An upright stainless inlet tube, 42.4 mm outside, stands beside a vacuum pump and needs steadying from the pump's end plate. Take the M6 thread in the plate's flat top as datum: the tube's axis is 14 mm along x and 85 mm along −y from it, and the tube runs past from far below to 95 mm above. The plate's top reaches from x −10 to 25. A customer's valve puts up to 49 N of downward load on the tube, whose other pipe joint keeps it from turning; the place is warm, near 50 °C, and 1,500 stays are needed a year.

The load points down, so the bracket's web stands on edge: 3 mm thick and 18 mm high, it has a section modulus of 162 mm³, six times that of the same strip laid flat. It ends 63.8 mm from the thread's line, where the tube's wall begins, and is welded there; 304 suits the tube.

One fold turns the foot under the web. The web is in line with the tube's axis, and the foot reaches back 24 mm over the thread. From the middle of the 6.6 mm hole to the bend's start there are 9.5 mm of flat, enough for an M6 head and washer. The foot stays within the plate's top.

The weakest place is this foot, 18 x 3 mm, which 49 N x 85 mm = 4.2 N m twists: with the factor 3.34 for a strip six times as wide as it is thick, 3.34 x 4,165 / (18 x 3²) = 86 MPa in shear, against about 120 at yield. Laser cutting and one bend make the whole part.

CAD program (build123d, mm):

```python
"""Inlet stay. Its web stands on edge, and its foot lies on top of the bearing plate. Origin: under the web, beside the bolt."""

from build123d import *

X = Vector(1, 0, 0)
Z = Vector(0, 0, 1)
ORIGIN = (0, 0, 0)
CUT = Mode.SUBTRACT
CLEAR = {3: 3.4, 4: 4.5, 5: 5.5, 6: 6.6, 8: 9}  # clearance holes
SHEET = 1.2
INLET_X = 296
INLET_Y = -130
PUMP_Y = 55
HALF_H = 88
INLET_D = 42.4
STAY_W = 18
STAY_T = 3
STAY_SCREW = Vector(INLET_X - 14, -100, HALF_H)


def facing(at, way=Z, across=None):
    """The place at a point, with its z along a way."""
    return Location(Plane(origin=at, x_dir=across, z_dir=way))


def about(middle, size):
    return middle - size / 2, middle + size / 2


def block(xs, ys, zs, r=0, along="z", mode=Mode.ADD):
    """A pad or pocket between limits, its corners rounded about one axis."""
    plane, us, vs, ws = {"x": (Plane.YZ, ys, zs, xs), "y": (Plane.ZX, zs, xs, ys), "z": (Plane.XY, xs, ys, zs)}[along]
    with BuildSketch(plane.offset(min(ws)), mode=Mode.PRIVATE) as outline:
        with Locations((sum(us) / 2, sum(vs) / 2)):
            Rectangle(abs(us[1] - us[0]), abs(vs[1] - vs[0]))
        if r:
            fillet(outline.vertices(), r)
    extrude(outline.sketch, abs(ws[1] - ws[0]), dir=plane.z_dir, mode=mode)


def rod(d, length, places=(ORIGIN,), way=Z, mode=Mode.ADD):
    with Locations(*[facing(p, way) for p in places]):
        Cylinder(d / 2, length, align=(Align.CENTER, Align.CENTER, Align.MIN), mode=mode)


def drill(d, depth, places=(ORIGIN,), way=Z):
    rod(d, depth, places, way, CUT)


def flange_along(section, start, end, t, edges):
    """A bent section along a panel's edge; both its ends are broken by so much."""
    run = Vector(end) - Vector(start)
    with BuildPart(mode=Mode.PRIVATE) as flange:
        extrude(section, run.length, dir=run.normalized())
        if edges:
            ends = flange.faces().filter_by(Axis(start, run))
            chamfer([edge for edge in ends.edges() if edge.length > 1.1 * t], edges)
    add(flange.part)


def fold(start, end, out, up, leg, t=SHEET, edges=0):
    """A square bend of inside radius t and its flange. start to end is the outer corner; the flat stops 2 t before it."""
    with BuildSketch(Plane(origin=start, x_dir=out, z_dir=out.cross(up)), mode=Mode.PRIVATE) as section:
        with BuildLine():
            CenterArc((-2 * t, 2 * t), 2 * t, 270, 90)
            Polyline((0, 2 * t), (0, leg), (-t, leg), (-t, 2 * t))
            CenterArc((-2 * t, 2 * t), t, 270, 90)
            Line((-2 * t, t), (-2 * t, 0))
        make_face()
    flange_along(section.sketch, start, end, t, edges)


reach, t, foot = PUMP_Y + STAY_SCREW.Y - INLET_Y - INLET_D / 2, STAY_T, about(0, STAY_W)
with BuildPart() as stay:
    block(about(0, t), (-reach, foot[1]), (3 * t, 3 * t + STAY_W))
    block(about(0, t), foot, (2 * t, 3 * t))
    fold(*[(t / 2, y, 0) for y in foot], -Z, -X, 24, t)
    drill(CLEAR[6], t, [(STAY_SCREW.X - INLET_X, 0, 0)])

result = stay.part
```
